Near the end of an air cylinder's outward stroke, this sleeve enters a seal and shuts the exhaust, so that trapped air brakes the load. z = 0 is the piston's face; z points toward the rod's free end.
- It sits on an 11.97 mm stub and is clamped between the piston and a 16 mm rod shoulder at z = 30 mm.
- At z = 0 it must close a 14.4 mm recess that holds an O-ring.
- The seal works on 18 mm. Its free lip is 17.1 mm, it floats 0.5 mm sideways, and at the end of the stroke the lip is at z = 8 mm. Braking covers the last 20 mm.
- Compression: 7.5 kN clamp plus 1.26 kN thrust.
- Entry at up to 1 m/s, greased, -20 to +80 °C.
- One per cylinder, 12,000 a year.

Braking over 20 mm with the lip at z = 8 puts the end of the full 18 mm diameter at z = 28. The last 2 mm taper to 16 mm. That nose clears the free lip by 0.55 mm a side, just more than the seal's float, so it enters without catching.

The piece is turned and reamed from 6061-T6 bar, which keeps the moving mass low. The bore is 12 mm, with a 0.5 mm chamfer at the nose to clear the corner of the rod's shoulder.

The nose is also where it is most loaded: 8.8 kN on the 68 mm² ring between 16 and 13 mm gives about 129 MPa, under half the alloy's yield. The piston end is faced flat and left at full diameter, as it both spreads the clamp and shuts the O-ring in.

The part in build123d (millimetres):

```python
"""Cushion sleeve."""

from build123d import *

LEAD_IN = 0.5
PISTON_BORE = 12
SLEEVE_D, SLEEVE_L = 18, 30  # cushions the last 20 mm
SLEEVE_NOSE_D, SLEEVE_NOSE_L = 16, 2


def section(*points):
    """Half section of a round piece, from (diameter, z) corners."""
    with BuildSketch(Plane.XZ) as half:
        with BuildLine():
            Polyline(*[(d / 2, z) for d, z in points], close=True)
        make_face()
    return half.sketch


def rims(part, d, z):
    """The circular edges of that diameter at that height."""
    return [e for e in part.edges().filter_by(GeomType.CIRCLE) if abs(2 * e.radius - d) < 0.01 and abs(e.arc_center.Z - z) < 0.01]


with BuildPart() as sleeve:
    revolve(section((PISTON_BORE, 0), (SLEEVE_D, 0), (SLEEVE_D, SLEEVE_L - SLEEVE_NOSE_L), (SLEEVE_NOSE_D, SLEEVE_L), (PISTON_BORE, SLEEVE_L)), Axis.Z)
    chamfer(rims(sleeve, PISTON_BORE, SLEEVE_L), LEAD_IN)

result = sleeve.part
```
